Four of these carry a small video camera under a racing drone and keep the rotors' shaking out of its picture.

Each one joins two level plastic walls, one above the other, with 7.4 mm between their facing surfaces. Both walls are 1.5 mm thick there and have a 6.4 mm hole on a common vertical axis, which opens at 45° to a mouth 7.6 mm across on the side that faces the other wall. Beyond each wall is a round pocket 9.3 mm across. The lower pocket is 1.6 mm deep and must not be overfilled, since the aircraft stands on that face.

The camera weighs 40 g and hangs from the lower wall. In a hard turn each damper is pulled with 0.5 N. The rotors shake at about 200 Hz in a hover; the camera on its four dampers should swing below 100 Hz. They are fitted by hand, without glue or tools, and work from 0 to 40 °C. Make 12,000 a year.

Below 100 Hz with 40 g, the four together may have at most 16 N/mm, so each may have 4. That calls for a very soft rubber: silicone of 10 Shore A, which also changes little between 0 and 40 °C.

The body between the walls is 9.4 mm across and 7.4 mm long, with a 3.4 mm hollow. That leaves about 60 mm² of rubber. At roughly 0.4 MPa it gives 0.4 x 60 / 7.4 = 3.2 N/mm, and about 90 Hz for the set. That holds when the damper is pressed. Under the hanging camera the pull also runs through the two necks, each 1.5 mm long with about 23 mm² of rubber. The damper then has 1 / (7.4 / (0.4 x 60) + 3 / (0.4 x 23)) = 1.6 N/mm, and the set swings at just over 60 Hz. A hard turn stretches it by 0.5 / 1.6 = 0.3 mm.

Each end is a button, 8.8 mm across and 1.6 mm thick, on a 6.4 mm neck as long as the wall is thick. The button overlaps its hole by 1.2 mm all round and just fills the lower pocket's depth. Its sloped rim helps it through the hole.

The damper is moulded between two halves that part through its axis. The hollow narrows to 2.3 mm at both ends, and rubber this soft still strips off the core pin.

The part in FreeCAD (millimetres):

```python
"""Damper."""

import FreeCAD as App
import Part
from FreeCAD import Vector

DAMPER_D, DAMPER_BODY, DAMPER_BORE = 9.4, 7.4, 2.3
DAMPER_HOLLOW = 3.4
BUTTON_LEAD_IN = 0.7
BUTTON_D = 8.8
BUTTON_T = 1.6
NECK_D = 6.4
NECK_L = 1.5
SEAT_H = BUTTON_T + NECK_L
DAMPER_H = 2 * SEAT_H + DAMPER_BODY


def both_ends(half):
    return half + [(r, DAMPER_H - z) for r, z in half[::-1]]


DAMPER_INSIDE = both_ends([(DAMPER_BORE / 2, 0), (DAMPER_BORE / 2, BUTTON_T / 2), (DAMPER_HOLLOW / 2, BUTTON_T + 0.4)])

outside = both_ends([(BUTTON_D / 2 - BUTTON_LEAD_IN, 0), (BUTTON_D / 2, BUTTON_LEAD_IN), (BUTTON_D / 2, BUTTON_T), (NECK_D / 2, BUTTON_T), (NECK_D / 2, SEAT_H),
                     (DAMPER_D / 2, SEAT_H)])
points = [Vector(r, 0, z) for r, z in outside + DAMPER_INSIDE[::-1]]
section = Part.Face(Part.makePolygon(points + points[:1]))
part = section.revolve(Vector(0, 0, 0), Vector(0, 0, 1), 360)

rims = [e for e in part.Edges if isinstance(e.Curve, Part.Circle) and e.Curve.Radius > NECK_D / 2 + 0.1]
result = part.makeFillet(0.4, rims)
Part.show(result)
```
